Twelve M5 socket head screws on a 72 mm circle clamp a robot's column to the output of its base reducer, and must carry a peak of 395 N m by friction alone. Their 8.5 mm heads would bear on a cast aluminium floor 12 mm thick, so a part is needed between heads and floor to keep them from sinking in. A cable tube 34 mm across stands 2 mm out of the floor at the centre and wires rise from it; the place is closed and dry, the screws are 22 mm long, and 300 sets go together each year.

Friction at 0.15 on a 36 mm radius needs 395 / (12 × 0.15 × 0.036) = 6.1 kN from each screw. Under a bare head, with 33 mm² of contact, that presses the aluminium with 185 MPa, close to where a casting yields. One 3 mm ring under all twelve heads spreads each force at 45° over about 130 mm², or 47 MPa.

The ring is 84 mm outside and 60 inside, so the heads lie 1.75 mm within both edges and the middle stays clear for the tube and its wires. At 3 mm thick it leaves 22 - 12 - 3 = 7 mm of thread in the reducer, 1.4 diameters.

It is a flat piece with twelve 5.5 mm holes, so a laser cuts it complete. In 304 it needs only tumbling and no plating.

The model, in build123d:

```python
"""Clamp ring."""

import math
from collections import namedtuple
from build123d import *

CLEAR = {3: 3.4, 4: 4.5, 5: 5.5, 6: 6.6, 8: 9, 10: 11, 12: 13.5}
Reducer = namedtuple("Reducer", "d flange circle screws screw rear_d rear front_d front out_d out out_circle out_screws out_screw shaft_d shaft bore shoulder")
A1_UNIT = Reducer(147, 11, 132, 12, 5, 115, 32, 115, 24, 97, 27, 72, 12, 5, 45, 54, 36, 36)
CLAMP_RING_T = 3
ON_FLOOR = (Align.CENTER, Align.CENTER, Align.MIN)


def polar(r, angle, centre=(0, 0)):
    return centre[0] + r * math.cos(math.radians(angle)), centre[1] + r * math.sin(math.radians(angle))


def bolt_circle(d, count, centre=(0, 0)):
    return [polar(d / 2, (k + 0.5) * 360 / count, centre) for k in range(count)]


def output_holes(unit, centre=(0, 0)):
    return bolt_circle(unit.out_circle, unit.out_screws, centre)


def ring(bore, d, high):
    with BuildPart() as part:
        Cylinder(d / 2, high, align=ON_FLOOR)
        Hole(bore / 2)
    return part.part


with BuildPart() as clamp:
    add(ring(60, 84, CLAMP_RING_T))
    with Locations(*output_holes(A1_UNIT)):
        Hole(CLEAR[5] / 2)

result = clamp.part
```
